Sound from a small toy's speaker must leave through the case's grille and not leak back inside, and the dust cloth over the grille must stay put. On the speaker's axis, measured from the inner face of the case wall, the speaker's 28 mm face and the surrounding cup rim (28.6 to 31.4 mm across) both lie 2 mm away; the moving diaphragm is 22 mm across, the cloth is 28 mm across and lies flush in a 28.6 mm recess, and two neighbours limit the radius: the wall of the USB-C socket's well at 16.6 mm, with a fillet at its root that reaches in to 16.2 mm, and a button's flange at 18 mm. The seal has to survive falls, crumbs and 50 °C; 3,000 a year.

The gap is 2 mm and its two sides vary with the mouldings, so the seal must be soft. Closed-cell foam 3 mm thick, squeezed by a third, takes up that variation and blocks air and dust. A flat ring is cut from sheet on a steel-rule die, with adhesive on one face.

The bore is 24 mm. It stays 1 mm clear of the diaphragm all round and still bears on 2 mm of the speaker's rim. The outside is 32.4 mm, which covers the cup's rim with 0.5 mm to spare, so one ring seals both the speaker and its cup. Its radius of 16.2 mm ends where the fillet of the socket's well begins, 0.4 mm short of the well's wall, so the ring can't be made wider there.

On the wall side the adhesive grips the cloth's edge over 2 mm. Beyond the recess it sticks to the wall itself over a band 1.9 mm wide. The middle of the cloth stays free of glue and lets the sound through.

CAD program (FreeCAD, mm):

```python
"""Speaker gasket."""

import FreeCAD as App
import Part
from FreeCAD import Vector

PLAY = 0.15
FOAM_T = 3
SPEAKER_D = 28
CONE_D = 22
CUP_T = 1.4
CUP_BORE = SPEAKER_D + 4 * PLAY
CUP_D = CUP_BORE + 2 * CUP_T
GASKET_D, GASKET_BORE = CUP_D + 1, CONE_D + 2  # it bears on the speaker's rim, clear of the diaphragm

piece = Part.makeCylinder(GASKET_D / 2, FOAM_T)
bore = Part.makeCylinder(GASKET_BORE / 2, FOAM_T + 2, Vector(0, 0, -1))

result = piece.cut(bore)
Part.show(result)
```
